Decoration for the left side of a toy robot's collar: a dark, glossy fleck in a white shell. Coordinates: x from the robot's middle, z above the floor, y forward of the shells' seam, in mm.
- The collar is a surface of revolution about a fore-aft line at x 0, z 198. Its radius is 58.6 at y 24, 62.4 at y 28.5 and 68 at y 33.
- A recess 0.65 deep is sunk in it. At y 20 its outline lies 0.3 outside the corners (x, z) 28.8, 145.3; 26.3, 145.2; 24, 142; 21, 142.7; 18.5, 140.5; 21, 137.8; 25.5, 141.3. From there it opens forward at 3° a side.
- A fore-aft hole of 2.1 pierces the recess at x 21.3, z 140.4.
- It must stay on when children pick at it, and stand a little proud.
- Needed: 100,000 a year.

The fleck is too small for a screw, and a finger nail will try its edge. So it sits in the recess, is located by a peg and is held by cement. Black ABS takes a gloss from a polished mould and is easily cemented.

The recess opens forward, so the outline has 0.5 to 0.8 mm of gap to it, and the piece drops in without fitting. Its back follows the collar's curve and leaves 0.08 mm for the cement. It is about 1.1 mm thick: roughly half lies in the recess, where it shields the edge, and 0.55 mm stands proud. The front is curved like the collar, so that height is even. A thin nail can enter the gap round the piece, but not the cemented 0.08 mm under its back.

One 2 mm peg runs straight back and ends 23.1 mm ahead of the seam, well through the shell. The recess's outline lets the piece turn on it by no more than 4° either way, and it is set straight by eye before the cement grips, so a second peg isn't needed.

The model, in build123d:

```python
"""Collar accent left. Here y runs backward from the seam: what the brief calls y 24 is y = -24."""

import math
from functools import cache
from build123d import *

FRONT = -1
VIA = "via"  # marks a point that a curve passes through; the other points of an outline are corners
BED = 0.08  # cement gap under a trim
PEG_D = 2.0
SCOOP_Z = 198  # the collar is turned about a line along y at this height
SCOOP = ((0, 52.9), (10, 53.4), (18, 55.2), (24, 58.6), (28.5, 62.4), (33, 68), (37, 75))  # depth, radius
COLLAR_ACCENT = ((28.8, 145.3), (26.3, 145.2), (24, 142), (21, 142.7), (18.5, 140.5), (21, 137.8), (25.5, 141.3))
COLLAR_PEG = (21.3, 140.4)
COLLAR_SUNK = 0.65


def widened(path, by):
    """The outline moved outward by so much."""
    turn = math.copysign(1, sum(a[0] * b[1] - b[0] * a[1] for a, b in zip(path, (*path[1:], path[0]))))
    out = []
    for a, p, b in zip((path[-1], *path), path, (*path[1:], path[0])):
        m, n = (Vector(q[1] - o[1], o[0] - q[0]).normalized() * turn for o, q in ((a, p), (p, b)))
        shift = (m + n) * (by / max(1 + m.dot(n), 0.4))
        out.append((p[0] + shift.X, p[1] + shift.Y, *p[2:]))
    return tuple(out)


def runs(path):
    """The stretches of an outline, from corner to corner."""
    first = next(k for k, p in enumerate(path) if len(p) == 2)
    ring, out = (*path[first:], *path[:first + 1]), [[path[first]]]
    for p in ring[1:]:
        out[-1].append(p[:2])
        if len(p) == 2:
            out.append([p])
    return out[:-1]


def wire(path, y=0.0):
    """The outline (x, z) at that y: lines, arcs through one point, splines through several."""
    stretches = [[Vector(u, y, v) for u, v in run] for run in runs(path)]
    return Wire([Edge.make_line(*s) if len(s) == 2 else Edge.make_three_point_arc(*s) if len(s) == 3 else Edge.make_spline(s) for s in stretches])


def prism(path, y0, y1, draft=0.0):
    """The outline drawn from y0 to y1; with draft it narrows on the way."""
    if not draft:
        return Solid.extrude(Face(wire(path, y0)), (0, y1 - y0, 0))
    return Solid.make_loft([wire(path, y0), wire(widened(path, -abs(y1 - y0) * math.tan(math.radians(draft))), y1)], ruled=True)


def rod(start, way, d, length, draft=0.0):
    """A pin of diameter d at its start; with draft it narrows on the way."""
    place = Plane(start, z_dir=way)
    end = d / 2 - length * math.tan(math.radians(draft))
    return Solid.make_cone(d / 2, end, length, place) if draft else Solid.make_cylinder(d / 2, length, place)


def post(x, z, d, y0, y1, draft=0.0):
    return rod((x, y0, z), (0, y1 - y0, 0), d, abs(y1 - y0), draft)


def turned(path):
    """The outline (radius, z) turned about z."""
    return Solid.revolve(Face(wire(path)), 360, Axis.Z)


def common(a, b):
    """What two bodies share."""
    found = a.intersect(b)
    solids = [s for f in (found if isinstance(found, list) else [found]) for s in f.solids()]
    return solids[0] if len(solids) == 1 else Compound(solids)


@cache
def scoop(side, grow=0.0):
    """The collar's hollow, sunk further by so much."""
    line = widened(((-3, 0), (-3, SCOOP[0][1] - 0.1), *((*p, VIA) for p in SCOOP[1:-1]), SCOOP[-1], (SCOOP[-1][0], 0)), grow)[1:-1]
    path = ((0, side * line[0][0]), *((r, side * d, *via) for d, r, *via in line), (0, side * line[-1][0]))
    return Pos(0, 0, SCOOP_Z) * Rot(-90, 0, 0) * Rot(0, 0, -90) * turned(path)


@cache
def make_collar_accent_left():
    with BuildPart() as trim:
        add(common(prism(COLLAR_ACCENT, -15, -34), scoop(FRONT, COLLAR_SUNK - BED)))
        add(post(*COLLAR_PEG, PEG_D, -30, -23.1))
        add(scoop(FRONT, COLLAR_SUNK - 1.2), mode=Mode.SUBTRACT)
    return trim.part


result = make_collar_accent_left()
```
